A toy figure hangs by a limb made of two identical links, and this is that link. It joins two parallel pins 48 mm apart. Put the datum on the first pin.

At the first pin the link turns inside a fork with a 3.1 mm slot and a 3.0 mm pin. The fork is 5.5 mm square outside. Its floor is 3.6 or 4.8 mm behind the pin and its end up to 3.3 mm beyond. The link must turn up to 120° there.

At 48 mm it holds the next pin and lets a 2.5 mm thick, 5.5 mm wide, round-ended piece turn at least 95° either way, then stops it. That pin has a 3.0 mm journal up to 1.55 mm past mid-plane, then a 2.2 mm square tenon 1.2 mm long. Its heads bear on faces 5.5 mm apart.

Loads are a 10 N pull along the link, and a forced stop of 0.32 N·m at the first pin and 0.18 N·m at the second. Aim for 2 g or less. The shop prints filament and trims no supports; we need 100 a year, for indoor use.

The pull runs along the link, so the layers should too. I print it solid in PLA, lying on its side. The slot then stands open and no cheek has to bridge it. The 5.5 mm square bar weighs about 1.7 g.

The tongue is 2.5 mm thick, with 0.3 mm play a side and a 3.3 mm eye. Its shoulders stand 5.3 mm from the pin. They clear the fork's corners by 1.0 mm, and its side by just over 0.4 mm at 120°. A 0.5 mm radius eases the root.

At the other end the slot is 3.1 mm between 1.2 mm cheeks, one with a 2.4 mm square hole and one with a 3.2 mm round hole. The floor, 3.6 mm behind the pin, stops the next piece at 105°.

The eye is the weak spot. A forced stop of 0.32 N·m loads its 1.1 mm wall across the layers, and by my estimate it may crack at about two thirds of that. So the tongue's round end must grow from 2.75 to 3.3 mm about the pin, within the same 5.5 mm width; the program still draws the smaller one. That makes the wall at the tip 1.65 mm and leaves 0.3 mm to the nearest slot floor. Two thirds times 1.65/1.1 is 1.0, so the eye would then just hold, with nothing to spare. This has to be tested.

CAD program (FreeCAD, mm):

```python
"""Link. Origin in the tongue's eye; the fork lies along +x."""

import math

import FreeCAD as App
import Part
from FreeCAD import Vector

BAR = 5.5  # square section of the link, width of its tongue
LINK_PITCH = 48  # pin to pin
SHOULDER = 5.3  # pin to the tongue's shoulder: the fork's corners swing past it
FORK_END = 3.3  # pin to the square end of a link's fork
END_RADIUS = 0.3  # on the ends of the cheeks and on the shoulders
ROOT_RADIUS = 0.5  # where the tongue leaves its shoulders
TONGUE = 2.5  # thickness of the tongue, and of the next piece in the fork
SIDE_PLAY = 0.3  # between the tongue and each cheek
SLOT = TONGUE + 2 * SIDE_PLAY
SLOT_FLOOR = 3.6  # pin to the floor of a link's slot, whose edges are the stops
SLOT_RADIUS = 0.2  # in the slot's corners
LEAD_IN = 0.3  # at fork mouths and where a pin enters a hole
PUSH_PLAY, RUN_PLAY = 0.2, 0.3  # across the pin, between faces as printed
CHEEK_HOLE = 3.2  # in the far cheek
PIN_D = CHEEK_HOLE - PUSH_PLAY  # the journal
EYE = PIN_D + RUN_PLAY  # running hole in the tongue
TENON = 2.2  # square end of the pin: it keeps the pin from turning in the fork
MORTISE = TENON + PUSH_PLAY  # in the near cheek


def fork_slot(floor, end):
    """Outline of a fork's slot about its pin, open toward +x, with a lead-in at the mouth."""
    half = SLOT / 2
    r = SLOT_RADIUS
    m = r * (1 - math.sqrt(0.5))  # from the sides of a corner to the middle of its arc
    low = [Vector(-floor + r, 0, -half), Vector(-floor + m, 0, -half + m), Vector(-floor, 0, -half + r)]
    high = [Vector(-floor, 0, half - r), Vector(-floor + m, 0, half - m), Vector(-floor + r, 0, half)]
    mouth = Part.makePolygon([
        high[2],
        Vector(end - LEAD_IN, 0, half),
        Vector(end, 0, half + LEAD_IN),
        Vector(end, 0, -half - LEAD_IN),
        Vector(end - LEAD_IN, 0, -half),
        low[0],
    ])
    edges = [
        Part.Arc(*low).toShape(),
        Part.LineSegment(low[2], high[0]).toShape(),
        Part.Arc(*high).toShape(),
    ]
    return Part.Face(Part.Wire(edges + mouth.Edges))


def entry(piece, diameter):
    """The rim of a hole along z on the far side, from which the pin comes."""
    rims = [e for e in piece.Edges
            if isinstance(e.Curve, Part.Circle) and abs(e.Curve.Radius - diameter / 2) < 0.01]
    return [min(rims, key=lambda rim: rim.CenterOfMass.z)]


link = Part.makeBox(LINK_PITCH + FORK_END - SHOULDER, BAR, BAR, Vector(SHOULDER, -BAR / 2, -BAR / 2))
link = link.makeFillet(END_RADIUS, [e for e in link.Edges if e.BoundBox.YLength > BAR / 2])

# Tongue
sides = Part.makePolygon([
    Vector(0, -BAR / 2, -TONGUE / 2),
    Vector(SHOULDER, -BAR / 2, -TONGUE / 2),
    Vector(SHOULDER, BAR / 2, -TONGUE / 2),
    Vector(0, BAR / 2, -TONGUE / 2),
])
tip = Part.Arc(
    Vector(0, BAR / 2, -TONGUE / 2),
    Vector(-BAR / 2, 0, -TONGUE / 2),
    Vector(0, -BAR / 2, -TONGUE / 2),
).toShape()
tongue = Part.Face(Part.Wire(sides.Edges + [tip])).extrude(Vector(0, 0, TONGUE))
link = link.fuse(tongue).removeSplitter()
at_shoulder = [e for e in link.Edges
               if abs(e.CenterOfMass.x - SHOULDER) < 0.01
               and abs(abs(e.CenterOfMass.z) - TONGUE / 2) < 0.01]
link = link.makeFillet(ROOT_RADIUS, at_shoulder)
link = link.cut(Part.makeCylinder(EYE / 2, BAR, Vector(0, 0, -BAR / 2)))
link = link.makeChamfer(LEAD_IN, entry(link, EYE))

# Fork: a mortise in the near cheek, a round hole in the far one
slot = fork_slot(SLOT_FLOOR, FORK_END).translated(Vector(LINK_PITCH, -BAR / 2, 0))
link = link.cut(slot.extrude(Vector(0, BAR, 0)))
link = link.cut(Part.makeBox(MORTISE, MORTISE, BAR / 2, Vector(LINK_PITCH - MORTISE / 2, -MORTISE / 2, 0)))
link = link.cut(Part.makeCylinder(CHEEK_HOLE / 2, BAR / 2, Vector(LINK_PITCH, 0, -BAR / 2)))
link = link.makeChamfer(LEAD_IN, entry(link, CHEEK_HOLE))

result = link
Part.show(result)
```
